Hand knob that locks the roll of a phone clip. The user slackens it, turns the clip upright or across, and tightens it again. Heights are from the washer it presses on.

- Washer: steel, 16 mm across, with a 7.65 mm square hole. The bracket's back lies 0.3 mm below the washer's face and must not be touched.
- Thread: an M4 nut in the clip, from 7.8 to 11 mm below the washer's face, to be filled. There is free depth to 14 mm.
- Clamping force: about 250 N, set by two fingers, without tools.
- The knob must never come loose from its thread.
- Room: a phone's camera may be near, so stay within 25 mm across and 12 mm high.
- Indoors. Yearly need: 20,000.

The thread takes about 0.1 x 250 N x 4 mm = 0.1 N m. The foot rubs on the washer at a mean radius of 4.8 mm and, at a friction of 0.2, takes 0.2 x 250 N x 4.8 mm = 0.24 N m more. Fingers must make about 0.34 N m, or 18 N from each of the two, which a 19 mm knob allows. Ten scallops, 1 mm deep, give the grip.

I mould ABS round the head of a standard M4 x 14 bolt. The hexagon head carries the torque and cannot pull out or spin. It sits 1.7 mm above the foot, so 12.3 mm of thread stands out: enough to pass right through the nut and stay within the free depth. The head lies over the washer's square hole, so the clamping force shears the 1.7 mm of plastic round it: 250 N on 24 x 1.7 = 41 mm², or 6 MPa.

The foot is 10.8 mm across, just wide enough to bear round the washer's square hole. The rim starts 1.8 mm higher and clears the bracket.

The knob is 9 mm high. A ring groove from below and a dish on top core it out, so there is no thick mass to sink round the bolt.

The model, in CadQuery:

```python
"""Clip knob."""

import math
import cadquery as cq

FINE_DRAFT = 0.5
CLIP_NUT = (4, 7, 3.2)
CLIP_KNOB_D, CLIP_KNOB_H, CLIP_KNOB_NECK, CLIP_KNOB_STUD = 19, 9, 1.8, 1.7


def make_clip_bolt():
    head = cq.Workplane("XY").polygon(6, 2 * 7 / math.sqrt(3)).extrude(2.8)
    shank = cq.Workplane("XY").circle(CLIP_NUT[0] / 2).extrude(-14)
    return head.union(shank)


rim, top = CLIP_KNOB_D / 2, CLIP_KNOB_H
knob = (
    cq.Workplane("XZ")
    .polyline([
        (0, 0), (5.4, 0), (5.5, 5.2), (6.7, 5.2), (6.8, CLIP_KNOB_NECK), (rim, CLIP_KNOB_NECK),
        (rim - 0.15, top), (6.6, top), (6.4, top - 1.2), (3, top - 1.2), (2.8, top - 2.6), (0, top - 2.6),
    ])
    .close()
    .revolve(360, (0, 0, 0), (0, 1, 0))
)
knob = knob.faces(">Z").edges(cq.selectors.RadiusNthSelector(1)).fillet(0.7)
knob = knob.faces(">Z").edges(cq.selectors.RadiusNthSelector(0)).fillet(0.3)

grips = (
    cq.Workplane("XY", origin=(0, 0, top))
    .polarArray(rim + 0.7, 0, 360, 10)
    .circle(1.7)
    .extrude(-top, taper=FINE_DRAFT)
)
knob = knob.cut(grips).cut(make_clip_bolt().translate((0, 0, CLIP_KNOB_STUD)))

result = knob
```
